The rotor of a small drone needs its driven gear, which turns a level motor's motion upright.

Heights are from the motor's axis; radii are from the rotor's, which crosses it squarely. The nylon pinion lies above, with 9 teeth, module 0.3, 20°, profile shift 0.2, tip radius 1.68 mm and root radius 1.02 mm; its teeth are 0.445 mm thick at the pitch circle. Its teeth span radii of 2.8 to 4.4 mm. The reduction should be between 2.4 and 2.5.

The steel rotor shaft is 1.17 mm thick, with a knurl of 1.25 mm from z = -2.1 to 0.9. The gear must never slip on it: 0.64 mN m in hover, 3.3 with the rotor blocked. It also keeps the shaft from sliding out, between two bush flanges at z = -2.8 and 1.7. Lift pulls the shaft up with as much as 0.2 N. The housing is 5 mm in radius, but on the side away from the motor a screw boss reaches in to 4.12 mm.

Users turn the rotor by hand. Greased, unsealed, up to 15,500 rpm. Quantity: 200,000 a year.

22 teeth on the pinion's 9 give 2.44. Acetal runs well on nylon and keeps its size in damp, so it is moulded in that.

The teeth stand up toward the pinion, from 3.15 to 3.9 mm radius. The rim under them, 3.95 mm in radius, clears the housing's screw boss by 0.17 mm. At each radius the tooth is the rack that rolls on the pinion there, so it changes shape along its length. A blocked rotor loads them with 3.3 / 3.5 = 0.9 N. The tips are chamfered at both ends, so the rotor also turns by hand.

A hub 4.34 mm long fills the 4.5 mm between the flanges and leaves 0.16 mm of float for the scatter of the mouldings. At rest the gear lies on the lower flange, 0.1 mm under its pitch depth. Lift draws it toward full mesh, but the teeth press it down about as hard: in hover 0.64 / 3.5 x tan 27.6° = 0.1 N, against 0.1 N of lift. So it may run anywhere in its float. At the bottom the teeth still overlap by 1.68 - 1.24 = 0.44 mm; at the top, 0.06 mm past pitch depth, their tips stay 0.06 mm clear of the pinion's root.

The bore is 1.19 mm, held to -0.06/+0.01. On the 1.25 mm knurl that is always 0.05 to 0.12 mm tight. Chamfers at both ends of the bore lead the shaft in.

CAD program (FreeCAD, mm):

```python
"""Crown gear."""

import math
import FreeCAD as App
import Part
from FreeCAD import Vector

MODULE, PINION_TEETH, CROWN_TEETH, PRESSURE, SHIFT, BACKLASH = 0.3, 9, 22, 20, 0.2, 0.14
RATIO = CROWN_TEETH / PINION_TEETH
CROWN_RADII, CROWN_TIP_Z, CROWN_ROOT_Z, CROWN_WEB, CROWN_HUB_D = (3.15, 3.4, 3.65, 3.9), -1.14, -1.82, 0.8, 2.9
CROWN_CHAMFERS = (0.18, 0.08)  # at the teeth's inner and outer tips
END_FLOAT, CROWN_DROP = 0.16, 0.1  # the crown's play between the bushes, and how far under its pitch depth it rests on the lower one
CROWN_BORE = 1.19
BUSH_FLANGE = (3.2, 0.3)
FLOOR_Z, ROOF_Z = -3.1, 2  # where the bushes' flanges bear in the gear housing


def turned(profile, rounds=()):
    """An upright round body from its (radius, z) corners; rounds: (number of the corner, radius)."""
    corners = [Vector(r, 0, z) for r, z in profile]
    ends = [(corner, corner) for corner in corners]
    arcs = {}
    for k, radius in rounds:
        corner = corners[k]
        back = (corners[k - 1] - corner).normalize()
        ahead = (corners[(k + 1) % len(corners)] - corner).normalize()
        half = back.getAngle(ahead) / 2
        setback = radius / math.tan(half)
        start, end = corner + back * setback, corner + ahead * setback
        middle = corner + (back + ahead).normalize() * (radius / math.sin(half) - radius)
        ends[k] = (start, end)
        arcs[k] = Part.Arc(start, middle, end).toShape()
    edges = []
    for k in range(len(corners)):
        edges.append(Part.LineSegment(ends[k - 1][1], ends[k][0]).toShape())
        if k in arcs:
            edges.append(arcs[k])
    return Part.Face(Part.Wire(edges)).revolve(Vector(0, 0, 0), Vector(0, 0, 1), 360)


def pinion_half_angle(r):
    """Half the angle that a tooth of the pinion takes up at radius r."""
    pitch_r = MODULE * PINION_TEETH / 2
    base_r, alpha = pitch_r * math.cos(math.radians(PRESSURE)), math.radians(PRESSURE)
    here = math.acos(min(base_r / r, 1))
    thick = MODULE * (math.pi / 2 + 2 * SHIFT * math.tan(alpha)) - BACKLASH / 2
    return thick / (2 * pitch_r) + math.tan(alpha) - alpha - (math.tan(here) - here), here


low, high = FLOOR_Z + BUSH_FLANGE[1] + CROWN_DROP, ROOF_Z - BUSH_FLANGE[1] - END_FLOAT + CROWN_DROP
rim, web, bore = CROWN_RADII[-1] + 0.05, CROWN_ROOT_Z - CROWN_WEB, CROWN_BORE / 2
# At each radius a tooth is the rack that rolls on the pinion there
sections = []
for r in CROWN_RADII:
    half_angle, alpha = pinion_half_angle(r / RATIO)
    half = math.pi * r / CROWN_TEETH - half_angle * r / RATIO - BACKLASH / 2
    foot, tip = (half - (z + r / RATIO) * math.tan(alpha) for z in (CROWN_ROOT_Z, CROWN_TIP_Z))
    sections.append(Part.makePolygon([
        Vector(r, -foot, CROWN_ROOT_Z), Vector(r, foot, CROWN_ROOT_Z),
        Vector(r, tip, CROWN_TIP_Z), Vector(r, -tip, CROWN_TIP_Z),
        Vector(r, -foot, CROWN_ROOT_Z)]))
tooth = Part.makeLoft(sections, True, False, False, 8)
for r, way, size in zip((CROWN_RADII[0], CROWN_RADII[-1]), (1, -1), CROWN_CHAMFERS):
    wedge = Part.makePolygon([
        Vector(r - way * 0.1, -1, CROWN_TIP_Z - size - 0.1),
        Vector(r + way * (size + 0.1), -1, CROWN_TIP_Z + 0.1),
        Vector(r - way * 0.1, -1, CROWN_TIP_Z + 0.1),
        Vector(r - way * 0.1, -1, CROWN_TIP_Z - size - 0.1)])
    tooth = tooth.cut(Part.Face(wedge).extrude(Vector(0, 2, 0)))

gear = turned([(bore + 0.15, low), (1.3, low), (1.6, web), (rim, web), (rim, CROWN_ROOT_Z), (CROWN_HUB_D / 2, CROWN_ROOT_Z), (CROWN_HUB_D / 2 - 0.06, high),
               (bore + 0.15, high), (bore, high - 0.25), (bore, low + 0.25)], [(5, 0.3)])
teeth = [tooth.rotated(Vector(0, 0, 0), Vector(0, 0, 1), (k + 0.5) * 360 / CROWN_TEETH) for k in range(CROWN_TEETH)]

result = gear.multiFuse(teeth).removeSplitter()
Part.show(result)
```
